- One of two stub axles on which a robot leg's hip gimbal swings.
- Datum: its mounting face, against a 2.8 mm sprocket on the aluminium gimbal. Both have a 12 mm centre bore, 4 mm deep in the gimbal.
- Four M5 x 30 cap screws, heads 8.5 mm across, at ±10 and ±12 mm from the axis, go through into the gimbal. Dowels elsewhere take the torque.
- A 17 x 35 x 10 ball bearing starts 39.6 mm from the face and is clamped by a cap with an M4 screw.
- On one of the two, a sensor pulley, bored to suit, sits between.
- A chain shoe is held by an M4 screw from the side, 9 mm from the face.
- The chain's inner edge runs at 29.6 mm radius.
- Radial load at the bearing: 2,453 N.
- 4 a year.

The load acts 44.6 mm from the mounting face, so bending decides. A thick flange shortens the free arm: at 14 mm it leaves 30.6 mm, and the 20 mm shank sees 2,453 x 30.6 / 785 mm³ = 96 MPa at its root. Stainless 303 bears that and turns well, and the pulley fits the same 20 mm.

The root has a 1.2 mm fillet. The screw heads come to 11.4 mm from the axis and the fillet ends at 11.2, so there is no room for a larger one.

The flange is 42 mm across, which holds the heads and stays inside the chain. Its thickness also gives the shoe's M4 thread a place between the screws. A 6 mm pilot passes through the sprocket and 3.2 mm into the gimbal, so both line up on one diameter.

Journal, shank and flange are turned in one chucking, so they run true. The journal stops 0.2 mm short of the bearing's face, so the cap clamps the inner ring.

The part in CadQuery (millimetres):

```python
"""Trunnion. With flexor and extensor at full pull its shank is bent by 75 N m, 96 MPa."""

import cadquery as cq

PITCH = {3: 0.5, 4: 0.7, 5: 0.8, 6: 1, 8: 1.25, 10: 1}  # M10 is a fine thread
CLEARANCE = {3: 3.4, 4: 4.5, 5: 5.5, 6: 6.1, 8: 9}  # the M6 hole is a close fit
LEAD_IN = 0.5
BEARINGS = {"6003": (17, 35, 10, 22.8), "6001": (12, 28, 8, 17.1), "608": (8, 22, 7, 12.5)}  # bore, outside, width, inner ring
SLIP = 0.01
PIN_THREAD = 10
PLAY = 0.2  # the journal ends this far short of the bearing's outer face
SPROCKET_T = 2.8
GIMBAL_Y = 79.6
PITCH_BOLTS = [(x, z) for x in (-10, 10) for z in (-12, 12)]
TRUNNION_D, TRUNNION_FILLET, TRUNNION_FLANGE, TRUNNION_PILOT = 20, 1.2, (42, 14), (12, 6)
SHOE_ARM = 10
PELVIS_Y = 122


def tap(place, size, depth):
    """Blind threads; the core hole goes two pitches deeper."""
    core = round(size - PITCH[size] + 0.01, 1)
    thread = place.circle(size / 2).extrude(-depth)
    return thread.union(place.circle(core / 2).extrude(-(depth + 2 * PITCH[size]), combine=False))


SHOE_Z = TRUNNION_FLANGE[1] - SHOE_ARM / 2
TRUNNION_SHOULDER = PELVIS_Y - GIMBAL_Y - SPROCKET_T
TRUNNION_END = TRUNNION_SHOULDER + BEARINGS["6003"][2] - PLAY

flange_d, flange = TRUNNION_FLANGE

part = (
    cq.Workplane("XY")
    .circle(flange_d / 2)
    .extrude(flange)
    .faces(">Z")
    .workplane()
    .circle((TRUNNION_D - 0.02) / 2)
    .extrude(TRUNNION_SHOULDER - flange)
)
part = (
    part.faces("|Z")
    .faces(">Z[-2]")
    .edges(cq.selectors.RadiusNthSelector(0))
    .fillet(TRUNNION_FILLET)
)

pilot = cq.Workplane("XY").circle((TRUNNION_PILOT[0] - 0.02) / 2).extrude(-TRUNNION_PILOT[1])
journal = (
    cq.Workplane("XY", origin=(0, 0, TRUNNION_SHOULDER))
    .circle((BEARINGS["6003"][0] - SLIP) / 2)
    .extrude(TRUNNION_END - TRUNNION_SHOULDER)
)  # seat of a 6003 bearing
part = part.union(pilot).union(journal)
part = part.faces("<Z or >Z").edges().chamfer(LEAD_IN)

bolts = cq.Workplane("XY").pushPoints(PITCH_BOLTS).circle(CLEARANCE[5] / 2).extrude(flange)

result = (
    part.cut(tap(cq.Workplane("XY", origin=(0, 0, TRUNNION_END)), 4, PIN_THREAD))
    .cut(bolts)
    .cut(tap(cq.Workplane("XZ", origin=(0, -flange_d / 2, SHOE_Z)), 4, 10.5))
)
```
